Two of these plates, one on each side of a 2 mm middle plate, carry the lower jaw of a crimping tool and its ratchet teeth; 100,000 are needed a year. The three layers share a 5.3 mm gap. From the main pivot (8 mm pin, x toward the handles, y up), 6 mm pins pass at (−1, −19), (16, −23) and (31.5, −23.5). A pawl turns about (49.9, 15.3); its nose has a 0.5 mm radius, centred 7.1 mm from there. It must hold the jaw at seven places 2° apart, the last with the jaw shut, and drop off the end after about 1.2° more of closing. It pushes this plate with up to 0.42 kN. A 5 mm post at (28.2, 25.5) stops the plate when the jaw has opened 24.5°. In a full crimp the pin at (−1, −19) loads the plate with 3.1 kN.

The pawl sets the tooth circle. With the nose leaning in its last seat, the roots' floors lie on a 45.6 mm radius, the last one 12.7° above the x axis. Each root is rounded to 0.55 mm, so the 0.5 mm nose beds in it. The holding flanks are steep and the backs shallow, so the nose rides up one way only.

The rim ends 1.1° past the last root, which cuts that tooth's back short and sets the moment of release. The same end face meets the stop post.

An arm 5.5 mm wide joins the teeth to the body. The pawl's push passes 11.3 mm from its foot: 0.42 kN × 11.3 mm on a 1.5 × 5.5 mm section is about 630 MPa, so the plate has to be hard.

I blank it from 1.5 mm C45, which leaves 0.3 mm of play in the gap. The teeth are finish-cut from 0.2 mm of stock and the pivots reamed. It is then hardened to about 46 HRC and blackened.

The model, in FreeCAD:

```python
"""Sector plate."""

import FreeCAD as App
import Part
from FreeCAD import Vector
from math import acos, atan2, cos, degrees, hypot, radians, sin, tan


def polar(r, angle, about=(0, 0)):
    return (about[0] + r * cos(radians(angle)), about[1] + r * sin(radians(angle)))


def heading(a, b):
    return degrees(atan2(b[1] - a[1], b[0] - a[0]))


def corner_angle(a, b, opposite):
    return degrees(acos((a * a + b * b - opposite * opposite) / (2 * a * b)))


SECTOR_T = 1.5
MAIN_D = 8
PIN_D = 6
JAW_PINS, HANDLE_PIN = [(-1, -19), (16, -23)], (31.5, -23.5)
BOSS_R = 8.5
ADJUSTER = (49.5, 15.5)
THROW = 0.45
THROW_ANGLE = -20
ARM_IN, ARM_OUT = 35.3, 40.8
ROOT_R, TOOTH_H, TEETH = 45.3, 0.8, 7  # to the sharp corners; the first tooth holds a terminal of 7 mm in the largest nest
TOOTH_STEP, TOOTH_FLANK, LEAD = 2, 0.45, 1.1  # degrees about the main pivot; the first tooth shows a little under the grip
RUN_OUT = 1.1  # degrees from the last root to the sector's end, which cuts that tooth's back short and sets the release
RUN_OUT_H = TOOTH_H * RUN_OUT / (TOOTH_STEP - TOOTH_FLANK)
SEAT_R, CREST_R, NOSE_R = 0.55, 0.15, 0.5  # the round nose beds in a round root
PAWL_L = 7.1
PAWL_PIN = polar(THROW, THROW_ANGLE, ADJUSTER)
PAWL_DIST, PAWL_LINE, PAWL_REACH = hypot(*PAWL_PIN), heading((0, 0), PAWL_PIN), PAWL_L + NOSE_R - SEAT_R
FLANK, BACK = (degrees(atan2(TOOTH_H, ROOT_R * radians(run))) for run in (TOOTH_FLANK, TOOTH_STEP - TOOTH_FLANK))
SEAT = polar(SEAT_R / cos(radians(FLANK + BACK) / 2), (FLANK - BACK) / 2, (ROOT_R, 0))  # the centre of a root that lies on x
PAWL_ANGLE = PAWL_LINE + corner_angle(PAWL_DIST, PAWL_REACH, hypot(*SEAT))
LAST_ROOT = heading((0, 0), polar(-PAWL_REACH, PAWL_ANGLE, PAWL_PIN)) - heading((0, 0), SEAT)
ROOTS = [LAST_ROOT - k * TOOTH_STEP for k in reversed(range(TEETH))]
SECTOR_START, SECTOR_END = ROOTS[0] - LEAD, LAST_ROOT + RUN_OUT  # the pawl drops off the end in place of one more click


def teeth(stock=0):
    """The corners of the sector's rim, from its leading face to its end."""
    root, crest = ROOT_R + stock, ROOT_R + TOOTH_H + stock
    rim = [corner for angle in ROOTS for corner in ((*polar(crest, angle - TOOTH_FLANK), CREST_R), (*polar(root, angle), SEAT_R))]
    return [(*polar(crest, SECTOR_START), CREST_R), *rim, (*polar(root + RUN_OUT_H, SECTOR_END), CREST_R)]


def arc(r, start, end):
    """The corner that gives an arc about the main pivot."""
    return (*polar(r / cos(radians(end - start) / 2), (start + end) / 2), r - 0.5)


CARRIER = [(3.3, -10.8, 3), (*polar(BOSS_R, -35), 0), (*polar(BOSS_R, 177), 0), (-10, -26.3, 5), (39, -31, 6.8)]


def outline(corners):
    """A closed profile through corners (x, y, radius), each rounded to its own radius."""
    points = [Vector(x, y, 0) for x, y, _ in corners]
    rounds = []
    for i, (_, _, r) in enumerate(corners):
        corner = points[i]
        back = (points[i - 1] - corner).normalize()
        ahead = (points[(i + 1) % len(points)] - corner).normalize()
        half = back.getAngle(ahead) / 2
        start = corner + back * (r / tan(half))
        middle = corner + (back + ahead).normalize() * (r / sin(half) - r)
        end = corner + ahead * (r / tan(half))
        rounds.append((start, middle, end))
    edges = []
    for i, (start, middle, end) in enumerate(rounds):
        edges.append(Part.LineSegment(rounds[i - 1][2], start).toShape())
        if corners[i][2]:
            edges.append(Part.Arc(start, middle, end).toShape())
    return Part.Face(Part.Wire(edges))


stock = 0

plate = outline([*CARRIER, (*polar(ARM_OUT, -25), 6), arc(ARM_OUT, -22, -3), (*polar(ARM_OUT, SECTOR_START), 1),
                 *teeth(stock), (*polar(ARM_IN, SECTOR_END), 1), arc(ARM_IN, -18, 11), (31.8, -16, 4)])
plate = plate.extrude(Vector(0, 0, SECTOR_T))
plate = plate.fuse(Part.makeCylinder(BOSS_R, SECTOR_T)).removeSplitter()

plate = plate.cut(Part.makeCylinder(MAIN_D / 2, SECTOR_T))
for x, y in [*JAW_PINS, HANDLE_PIN]:
    plate = plate.cut(Part.makeCylinder(PIN_D / 2, SECTOR_T, Vector(x, y, 0)))

result = plate
Part.show(result)
```
